At the front and rear of the rover's equipment box, something has to join the floor's edge to the end panel and keep that edge straight. Two are needed.

Datum: the box's centre line, the floor's top and the panel's inner face. Corner posts leave 782 mm between them. M4 screws come up through the floor at 110 and 330 either side of the centre, 20 in from the panel. The panel starts 17 above the floor. Its M4 screws are 27 up: at 0 and 185 either side they end here. At 378 they pass on into threaded corner brackets, whose faces lie 4 behind the panel and start 21.5 above the floor.

A person may lean on the floor's edge with 200 N. Dust, no water.

Two faces at right angles, each with a row of screws, call for an angle. A stock 35 x 35 x 4 extrusion in 6063-T6 fits: the upright leg covers the screw row at 27, and the 4 mm wall fills the space in front of the corner brackets exactly.

With 200 N at mid-length the bending moment is 200 x 0.782 / 4 = 39 N m. The angle takes that at about 32 MPa and sags 1 mm, so the floor's edge stays straight enough for its screws.

The rail is sawn to 782 and butts against the posts. Seven holes are tapped M4 in the wall, so no nuts are needed behind it. The two at 378 are 4.5 mm clearance holes, so the screw clamps panel, rail and bracket together. A drilling jig keeps the rows in line with the panel's holes.

The model, in OpenSCAD:

```openscad
// Lower end rail.

$fn = 96;

CHASSIS_TOP = 617;
BOX_X = 426;
FLOOR_T = 3;
FLOOR_Z = CHASSIS_TOP + FLOOR_T;
ANGLE = 35;
ANGLE_T = 4;
PANEL_LOW = 637;
SCREW_EDGE = 10;
CORNER_SCREWS = [[48, 0], [25, 0], [17, 15]];  // from the frame's corner, and in from the row
END_COLUMNS = [for (k = [-1, 0, 1]) 185 * k];
RAIL_LINE = 20;  // lid and floor screws from the frame's outside
END_STATIONS = [-330, -110, 110, 330];
CLEAR_4 = 4.5;  // clearance hole for M4
eps = 0.01;

// A hole of a given length up from the origin, open at both ends.
module drilled(d, length) {
    translate([0, 0, -eps])
        cylinder(d = d, h = length + 2 * eps);
}

module angle_section(leg, wall) {
    polygon([[0, 0], [leg, 0], [leg, wall], [wall, wall], [wall, leg], [0, leg]]);
}

LOW_ROW = PANEL_LOW + SCREW_EDGE - FLOOR_Z;
half = BOX_X;
columns = END_COLUMNS;
row = LOW_ROW;
flat_holes = [[END_STATIONS, RAIL_LINE, 4]];  // stations, y, diameter
upright_holes = [
    [columns, 4],
    [[for (s = [-1, 1]) s * (half - CORNER_SCREWS[0][0])], CLEAR_4]
];  // stations, diameter

module bar() {
    difference() {
        rotate([90, 0, 90])
            linear_extrude(height = 2 * (half - ANGLE), center = true)
                angle_section(ANGLE, ANGLE_T);

        for (holes = upright_holes, x = holes[0])
            translate([x, 0, row])
                rotate([-90, 0, 0])
                    drilled(holes[1], ANGLE_T);

        for (holes = flat_holes, x = holes[0])
            translate([x, holes[1], 0])
                drilled(holes[2], ANGLE_T);
    }
}

bar();
```
